Two shafts, one inside the other, drive a robot's wrist. This gear ends the outer one and passes its motion sideways. All positions are from the rear face of its support bearing.

- Outer shaft: 16 mm, 12 mm bore at its end, which lies at 20 mm; its last 1.5 mm are a lead-in cone. Peak torque 6.7 N m, without play.
- Bearing 20 × 32 × 7 from 0 to 7 mm, running on this part.
- Mating gear: module 1, 35 teeth, 20°, from 18 to 27 mm; centres 35 mm apart.
- Inner shaft: 10 mm, passing through. A seal 10 × 18 × 4 between the two keeps wrist oil out; this part holds it.
- Free length: −3 to 27.5 mm.
- 150 a year.

Four jobs share 28 mm of length, so I lay them out in a row. First comes a 20.01 mm journal for the bearing, then a 23 mm neck, then the teeth. At 35 mm centres against 35 teeth, the gear also has 35, 9 mm wide.

Play-free torque calls for a press fit. The bore is 15.95 mm on the 16 mm shaft, over 8.2 mm of contact. That gives roughly 100 MPa of pressure and, at a friction of 0.12, about 40 N m. The fit would swell a journal above it, so the bore is relieved to 16.5 mm for the first 11 mm. An 18 mm counterbore under the teeth takes the seal.

I turn and hob it from 42CrMo4. Induction hardening treats the teeth alone, and bore and journal are ground.

The part in FreeCAD (millimetres):

```python
"""Sleeve gear. z = 0 is its rear end, 1 mm behind the rear face of the support bearing; z runs toward the teeth."""

import math
import FreeCAD as App
import Part
from FreeCAD import Vector

BEARING_GRIP = 0.01  # k5 journals, N7 seats


def polar(radius, angle):
    return (radius * math.cos(math.radians(angle)), radius * math.sin(math.radians(angle)))


def stepped(start, *lands, bore=False, edge=0.5):
    """The profile (diameter, z) of lands (diameter, z of its end), with a chamfer on each corner that stands out."""
    way, points = (-1 if bore else 1), []
    for k, (d, end) in enumerate(lands):
        first, last = (edge if j in (-1, len(lands)) else min(edge, way * (d - lands[j][0]) / 2) for j in (k - 1, k + 1))
        points += [(d - 2 * way * first, start), (d, start + first)] if first > 0 else [(d, start)]
        points += [(d, end - last), (d - 2 * way * last, end)] if last > 0 else [(d, end)]
        start = end
    return [p for k, p in enumerate(points) if k == 0 or math.dist(p, points[k - 1]) > 1e-6]


HOLLOW_SHAFT_OD = 16
GEAR_MODULE = 1
GEAR_TEETH = 35
GEAR_Z0 = 19
GEAR_Z1 = 28
GEAR_THINNED = 0.02  # its share of the backlash, in modules
TIP_DIAMETER = GEAR_MODULE * (GEAR_TEETH + 2)
SLEEVE_JOURNAL = 20 + BEARING_GRIP
SLEEVE_BORE = HOLLOW_SHAFT_OD - 0.05
CENTRAL_SEAL_OD = 18
CENTRAL_SEAL_Z = 21.5

# the bore is relieved under the journal, which the press fit would swell
outside = stepped(0, (SLEEVE_JOURNAL, 8), (23, GEAR_Z0), (TIP_DIAMETER, GEAR_Z1))
inside = stepped(0, (16.5, 11), (SLEEVE_BORE, CENTRAL_SEAL_Z), (CENTRAL_SEAL_OD, GEAR_Z1), bore=True)


def spun(points):
    """A closed profile (diameter, z), revolved about z from the -x side, where the seam falls in a tooth gap."""
    corners = [Vector(-d / 2, 0, z) for d, z in points]
    profile = Part.Face(Part.makePolygon(corners + corners[:1]))
    return profile.revolve(Vector(0, 0, 0), Vector(0, 0, 1), 360)


def flank(module, teeth, backlash):
    """Points (radius, half the tooth's angle in degrees) from root to tip, as a hob of 20 degrees leaves them."""
    pitch, pressure, corner = module * teeth / 2, math.radians(20), 0.3 * module
    base, thick = pitch * math.cos(pressure), math.pi * module / 4 - backlash / 2
    sunk = 1.25 * module - corner
    across = thick + sunk * math.tan(pressure) + corner / math.cos(pressure)
    points = []
    for lean in map(math.radians, (0, 40, 58, 70)):
        x, y = sunk * math.tan(lean) + corner * math.sin(lean), pitch - sunk - corner * math.cos(lean)
        points.append((math.hypot(x, y), (across + sunk * math.tan(lean)) / pitch - math.atan2(x, y)))
    low = max(points[-1][0], base)
    for share in (0.15, 0.4, 0.7, 1):
        radius = low + share * (pitch + 1.05 * module - low)
        angle = math.acos(base / radius)
        points.append((radius, thick / pitch + math.tan(pressure) - pressure - math.tan(angle) + angle))
    return [(radius, math.degrees(angle)) for radius, angle in points]


def spline(points):
    curve = Part.BSplineCurve()
    curve.interpolate(points)
    return curve.toShape()


def hob(blank):
    """Cuts the tooth gaps in the blank; one tooth points along x."""
    half = 180 / GEAR_TEETH
    points = flank(GEAR_MODULE, GEAR_TEETH, GEAR_THINNED * GEAR_MODULE)
    near, far = [[Vector(*polar(r, half + way * (half - a)), GEAR_Z0) for r, a in points] for way in (-1, 1)]
    beyond = Vector(*polar(TIP_DIAMETER / 2 + GEAR_MODULE, half), GEAR_Z0)
    outline = Part.Wire([
        spline(near),
        Part.makeLine(near[-1], beyond),
        Part.makeLine(beyond, far[-1]),
        spline(far[::-1]),
        Part.makeLine(far[0], near[0]),
    ])
    gap = Part.Face(outline).extrude(Vector(0, 0, GEAR_Z1 - GEAR_Z0))
    gaps = [gap.rotated(Vector(0, 0, 0), Vector(0, 0, 1), k * 360 / GEAR_TEETH) for k in range(GEAR_TEETH)]
    return blank.cut(gaps)


blank = spun(outside + inside[::-1])

result = hob(blank)
Part.show(result)
```
